Shelf for the wider bay of a shoe cabinet in a hall. Datum: x = 0 at the bay's left wall, y = 0 at the cabinet's front, z = 0 at the shelf's underside.

1. The walls are 764 apart.
2. Four steel pins, 5 across, carry it: two in each wall, at y 92 and 348, with their axes at z = 2.5. Each stands out 8 mm and has a collar 7 across and 1 thick against the wall.
3. The back's front face is at y = 382. It is 3 mm thick, has a seam at x = 381, and needs holding to the shelf on both sides of it.
4. Shut doors have their rear faces at y = 18. Damp air needs at least 30 mm to rise behind them.
5. Shoes are 300 long. A full row weighs 10 kg; sag when new, 4 mm at most.
6. It should not slide off its pins.
7. Three a cabinet, 6,000 a year.

Sag over the 764 mm bay sets the thickness. In 18 mm MDF, 327 deep, the row and the shelf's own weight give 5 x 133 x 764³/(384 x 2,700 x 159,000) = 1.8 mm. A 16 mm board would give 2.5 mm, and creep adds to either, so I take 18.

The shelf runs from y = 55 to the back. That leaves 37 mm for air and 27 mm more than a shoe's length. It is 760 long, with 2 mm at each end to clear the pins' collars.

Four notches in the underside, 5.6 wide and 5 deep, drop over the pins and stop the shelf from sliding forward. They reach 10.5 mm in from each end, past the pin tips, and are open below for the router.

Two 2 mm pilots in the rear edge, 30 mm either side of the seam, take screws through the back. The board has melamine faces; only the front edge shows, so only that has an ABS band.

The model, in CadQuery:

```python
"""Wide shelf. Here x = 0 is the cabinet's middle, 580 to the right of the bay's left wall; y and z are the brief's."""

import cadquery as cq

WIDTH = 1200
T = 18
BAND = 1  # thickness of the ABS edge band
OVERHANG = 2  # of top and bottom past the sides
INNER = WIDTH / 2 - OVERHANG - T
SHELF_Y, SHELF_GAP = 55, 2  # air rises in front of the shelves; they reach the back, and are screwed to it
BACK_Y = 382
BACK_T = 3
PLAY = 0.6
SEAM_X = 199
SEAM_SCREW = 30  # from a seam to the screws beside it
SHELF_SCREW_X = {"Wide shelf": [-SEAM_X - SEAM_SCREW, -SEAM_X + SEAM_SCREW]}
DOOR_GAP = 2
DOOR_W = (2 * INNER - 4 * DOOR_GAP) / 3
DIVIDER_X = (DOOR_W + DOOR_GAP) / 2
SYSTEM_D = 5  # holes for bolts and shelf pins
PIN_L, PIN_Y = 16, (SHELF_Y + 37, BACK_Y - 34)
SCREWS = {  # diameter, length, pilot, clearance
    "Back screw": (3, 20, 2, 3.5),
}
BOARDS = {  # finished extent along x, y and z
    "Wide shelf": ((SHELF_GAP - INNER, DIVIDER_X - T / 2 - SHELF_GAP), (SHELF_Y, BACK_Y), (0, T)),
}

kind = "Wide shelf"
(x0, x1), (y0, y1), (z0, z1) = BOARDS[kind]
y0 += BAND  # the blank is cut short where it is banded

shelf = cq.Workplane("XY", origin=(x0, y0, z0)).box(x1 - x0, y1 - y0, z1 - z0, centered=False)

# notches for its pins
notches = (
    cq.Workplane("XY")
    .pushPoints([(end, y) for end in (x0, x1) for y in PIN_Y])
    .slot2D(PIN_L + SYSTEM_D, SYSTEM_D + PLAY)
    .extrude(SYSTEM_D)
)

# pilot holes for screws that first pass through the back
_, length, d, _ = SCREWS["Back screw"]
pilots = (
    cq.Workplane("XZ", origin=(0, BACK_Y, 0))
    .pushPoints([(x, T / 2) for x in SHELF_SCREW_X[kind]])
    .circle(d / 2)
    .extrude(length - BACK_T + 0.5)
)

result = shelf.cut(notches).cut(pilots)
```
